- Main pivot pin of a two-axis joint in the leg of a motion platform.
- Datum: the joint's centre. A steel block supports the pin in an 8 mm reamed bore out to 11.6 mm on each side.
- Needle bearings for an 8 mm shaft sit from 13 to 25 mm on each side. The needles run directly on the pin.
- At the centre, two 8 mm half pins meet this one at right angles. Their ends must seat 6 mm apart, and an M4 stud draws them together through it.
- The pin goes in from one side, after the block is in its fork. The fitter must see how it is turned.
- Load: 1,350 N across the pin, shared by both bearings, while it swings.
- Greased for life, indoors. Yearly need: 360.

Needles running on the pin need a hard, round surface, while the core must stay tough. So the pin is turned from 16MnCr5, milled and drilled soft, case-hardened and then ground to 8 mm h5.

The journal is 50.6 mm long and covers the needles of both bearings. From the end of the block's bore to the middle of a bearing is 7.4 mm, so bending is 675 × 7.4 / 50.3 = 99 MPa.

Two flats at the middle leave 6 mm between them, and a 4.3 mm hole passes the stud. The flats are 9 mm long, enough for an 8 mm half pin. This weakened part lies inside the block, but the bending reaches it: with play in the bore the pin bears near the bore's ends, and the full 675 × 7.4 = 4,995 N mm runs on through the middle. With the joint straight the load lies across the stud, and the stress there is 4,995 / 38 = 131 MPa. As the joint swings, the load turns towards the stud, the pin's weak way; right along it the stress would be 4,995 / 13 = 384 MPa. The core yields at about 600 MPa, so the pin doesn't stay bent. Whether it cracks in time is open: the load comes back with every swing, and the hole's edge raises the stress about 1.9 times, to 384 × 1.9 = 730 MPa, near what a hardened case bears for good. So before the first batch, a pin must be swung in its joint, as far as that goes, three million times under 1,350 N.

The 12 mm head stands 0.3 mm off the bearing, so it doesn't rub. Its two flats are parallel to those at the middle, so the fitter can line up the hole. Once tightened, the stud also keeps the pin from sliding out.

The part in build123d (millimetres):

```python
"""Cross pin. It runs through both ears of the fork and the block; the flats on its head show how its hole lies.

The origin is on the underside of the head; the joint's centre is at z = -25.3.
"""

from build123d import *

LEAD_IN = 0.5
FORK = 26
PIN_D, PIN_FIT, PIN_HEAD_D, PIN_HEAD_H, PIN_HEAD_GAP = 8, 0.003, 12, 2.5, 0.3  # the journals are ground to h5
PIN_HEAD_AF = 11
PIN_FLATS = 6
PIN_FLAT_L = 9
PIN_HOLE = 4.3
CUP_L = 12
BOSS_SPAN = FORK + 2 * CUP_L
PIN_REACH = BOSS_SPAN / 2 + PIN_HEAD_GAP


def row(pitch, count):
    return [(k - (count - 1) / 2) * pitch for k in range(count)]


def half_section(steps):
    """A half section about Z through (diameter, z) points."""
    with BuildSketch(Plane.XZ) as section:
        Polygon(*[(d / 2, z) for d, z in steps], align=None)
    return section.sketch


JOURNAL_D = PIN_D - PIN_FIT
PIN_RELIEF = (7.4, 0.8)


def headed_pin(length):
    """A ground journal under a flat head."""
    return half_section([(0, PIN_HEAD_H), (PIN_HEAD_D - 2 * LEAD_IN, PIN_HEAD_H), (PIN_HEAD_D, PIN_HEAD_H - LEAD_IN), (PIN_HEAD_D, 0), (PIN_RELIEF[0], 0),
                         (PIN_RELIEF[0], -PIN_RELIEF[1]), (JOURNAL_D, -PIN_RELIEF[1]), (JOURNAL_D, 0.3 - length), (JOURNAL_D - 0.6, -length), (0, -length)])


with BuildPart() as pin:
    revolve(headed_pin(2 * PIN_REACH), Axis.Z)
    Box(PIN_HEAD_AF, 2 * PIN_HEAD_D, 6 * PIN_REACH, mode=Mode.INTERSECT)
    with Locations(*[(x, 0, -PIN_REACH) for x in row(PIN_FLATS + PIN_D, 2)]):
        Box(PIN_D, PIN_D, PIN_FLAT_L, mode=Mode.SUBTRACT)
    with Locations(Pos(0, 0, -PIN_REACH) * Rot(0, 90, 0)):
        Hole(PIN_HOLE / 2)

result = pin.part
```
